A 42 kg slurry pump with its motor stands on this plate, which also roofs the suction duct below. From the pump's axis on the upper face, x forward: four M10 bolts at (-88, ±112) and (66, ±124) come up from below and clamp a hardened plate and the pump casing. The hardened plate is a disc of 126 mm radius with a 90 mm inlet bore, and a lug of 15 mm radius round each bolt. The duct's side plates join it underneath, with outer faces at y = ±100. In front, it joins a round hood of 110 mm radius, whose axis lies at x = 250, 42 mm down. It works in abrasive slurry; the yearly number is 60.

This plate is the pump's seat and must stay flat after welding, so it is 10 mm S235, while its neighbours can be thinner. It is a flat laser-cut piece.

Its hole is 100 mm across, 5 mm larger all round than the inlet in the hardened plate. The hard edge thus stands in the stream, and the mild steel lies back behind it.

The bolts lie outside the duct's sides, so a spanner reaches their heads from below. The outline follows the bolts: 254 mm wide at the rear, 278 at the front pair, then tapering to 208 at the hood. The front edge stops at x = 145, where the plate's underside meets the round shell and can be welded.

CAD program (CadQuery, mm):

```python
"""Duct top. About the pump's axis."""

import math
import cadquery as cq

SIDES = (-1, 1)  # right, left
CLEAR = {3: 3.2, 5: 5.5, 6: 6.6, 8: 9, 10: 11, 12: 13.5}
LAND = 4
HOOD_R = 110
DUCT_Y = 100
DUCT_TOP = 42
DUCT_TOP_T = 10
PUMP_X = -250
WEAR_R = 126
INLET_D = 90
PUMP_BOLTS, PUMP_BOSS_D = [(x, s * y) for x, y in ((-88, 112), (66, 124)) for s in SIDES], 30


rear, front = LAND - WEAR_R, -PUMP_X - math.sqrt(HOOD_R**2 - (DUCT_TOP - DUCT_TOP_T) ** 2)
(_, narrow), (x, wide) = ((x, y + PUMP_BOSS_D / 2) for x, y in PUMP_BOLTS[1::2])
half = [(rear, narrow), (x - 45, narrow), (x - 20, wide), (x + 20, wide), (front, DUCT_Y + LAND)]
top = (
    cq.Workplane("XY")
    .polyline([(x, -y) for x, y in half] + half[::-1])
    .close()
    .extrude(-DUCT_TOP_T)
    .edges("|Z and (not >X)")
    .fillet(20)
    .faces(">Z")
    .workplane(origin=(0, 0, 0))
    .hole(INLET_D + 10)
    .pushPoints(PUMP_BOLTS)
    .hole(CLEAR[10])
)

result = top
```
